Eight idler gears a year pass the drive from wheel to wheel in a small robot, each turning freely at 75 rpm on a fixed steel pin of 7.92 mm diameter between two plates 14 mm apart. On either side it meshes at 32 mm centre distance with a 32-tooth gear of module 1 and 20 degrees, in acetal or steel, whose teeth lie 2.2 to 8.2 mm from the inner plate; screw heads stand 1.65 mm up from that plate. Tooth forces peak at 75 N on each side and add up on the pin, and the gears run without oil behind a grit cover.

Nylon suits a gear that is also its own bearing: it slides dry on steel, and in mesh with acetal it wears less than a like plastic would. The 32 teeth are 6 mm wide, like those of the mates.

The pin carries 2 × 75 = 150 N. A bore as short as the teeth would let the gear tilt, so a 13 mm hub runs nearly from plate to plate. It is 13.6 mm long, which leaves 0.4 mm of end play and a pressure of 150 / (8 × 13.6) = 1.4 MPa.

The teeth sit off centre on the hub, 2 mm from its inner end, so they line up with their mates and pass over the screw heads. The 8 mm bore gives 0.08 mm of running play, with a 0.3 mm lead-in at both ends. Blank and bore are turned before hobbing.

CAD program (build123d, mm):

```python
"""Idler. z = 0 is the inner end of the teeth, 2.2 mm from the inner plate; +z points to the outer plate.

Sizes with _Y count from the robot's middle outward.
"""

import math
from build123d import *

PLATE = 3
EDGE = 0.3  # lead-in of the bore
INNER_PLATE_Y, POD_GAP = 75, 14
GAP_Y = INNER_PLATE_Y + PLATE
OUTER_PLATE_Y = GAP_Y + POD_GAP
MODULE, TEETH, GEAR_W, BACKLASH = 1, 32, 6, 0.2
GEAR_Y = GAP_Y + 2.2
GEAR_HUB_D = 13
IDLER_PIN_D = 8
IDLER_END_PLAY = 0.4
BASE = (Align.CENTER, Align.CENTER, Align.MIN)


def polar(radius, degrees):
    return Vector(radius, 0).rotate(Axis.Z, degrees)


def gear_outline(teeth, backlash, phase=0, module=MODULE):
    """Involute teeth of 20 degrees; one stands at the angle phase."""
    pitch = module * teeth / 2
    base, root, tip = pitch * math.cos(math.radians(20)), pitch - 1.25 * module, pitch + module
    involute = lambda r: math.tan(a := math.acos(min(base / r, 1))) - a
    half = lambda r: math.degrees((math.pi * module / 2 - backlash) / 2 / pitch + involute(pitch) - involute(r))
    step = 360 / teeth
    with BuildSketch() as gear:
        with BuildLine():
            for a in (phase + k * step for k in range(teeth)):
                ThreePointArc(*[polar(r, a - half(r)) for r in (root, pitch, tip)])
                ThreePointArc(*[polar(tip, a + k * half(tip)) for k in (-1, 0, 1)])
                ThreePointArc(*[polar(r, a + half(r)) for r in (tip, pitch, root)])
                ThreePointArc(polar(root, a + half(root)), polar(root, a + step / 2), polar(root, a + step - half(root)))
        make_face()
    return gear.sketch


def rims(part, diameter, z=None):
    """The round edges of that diameter, at height z if given."""
    return [e for e in part.edges().filter_by(GeomType.CIRCLE) if abs(2 * e.radius - diameter) < 1e-4 and (z is None or abs(e.arc_center.Z - z) < 1e-4)]


IDLER_Z = (GAP_Y + IDLER_END_PLAY / 2 - GEAR_Y, OUTER_PLATE_Y - IDLER_END_PLAY / 2 - GEAR_Y)

with BuildPart() as gear:
    extrude(gear_outline(TEETH, BACKLASH), amount=GEAR_W)
    with Locations((0, 0, IDLER_Z[0])):
        Cylinder(GEAR_HUB_D / 2, IDLER_Z[1] - IDLER_Z[0], align=BASE)
    Hole(IDLER_PIN_D / 2)
    chamfer(rims(gear, IDLER_PIN_D), EDGE)

result = gear.part
```
